Rain and wash water must not enter the electronics hatch of a spraying drone. This seal lies between the hub's top plate and a removable cover.
- The hatch is a round hole of 128 mm diameter in a flat plate, and must stay clear for a board that lifts out.
- The cover is thin aluminium sheet, 1.5 mm, so it bows if the seal is stiff.
- Six M3 screws pass through the seal at 70 mm radius, evenly spaced, and so 70 mm apart. They end in open nuts, pressed into the top plate from below.
- Screw heads and a grommet outside the cover leave room up to 76 mm radius.
- The cover comes off for service and goes back on the same seal.
- Low-pressure water and farm chemicals; 60 a year.

The thin cover sets the material. Solid rubber would need a high force at the screws, and the sheet would lift halfway between them. Closed-cell EPDM sponge gives way easily, doesn't soak up water and springs back after service.

I take 2 mm sheet and squeeze it to 1.4 mm. Those 0.6 mm take up some waviness in plate and cover. Nothing but the fitter stops the screws at that height, which is the price of a plain ring.

The ring runs from the hatch's 128 mm to 149 mm outside. Round the 3.4 mm screw holes that leaves 4.3 mm of sponge toward the hatch and 2.8 mm toward the outside, so water that creeps from a screw along the plate still meets a closed band on the inner side. The ring can't stop water that follows a thread down through its open nut into the hub. The screws therefore go in with thread locker, which fills the thread, and get fresh locker each time the cover goes back. The ring is cut by laser, without a die.

The part in CadQuery (millimetres):

```python
"""Cover gasket."""

import cadquery as cq

CLEAR = {3: 3.4, 4: 4.5, 5: 5.5}  # clearance holes of metric screws
HATCH_R, COVER_R, COVER_SCREW_R = 64, 74.5, 70  # the board comes out through the upper plate
COVER_GASKET = 2

result = (
    cq.Workplane("XY")
    .circle(COVER_R)
    .circle(HATCH_R)
    .polarArray(COVER_SCREW_R, 0, 360, 6)
    .circle(CLEAR[3] / 2)
    .extrude(COVER_GASKET)
)
```
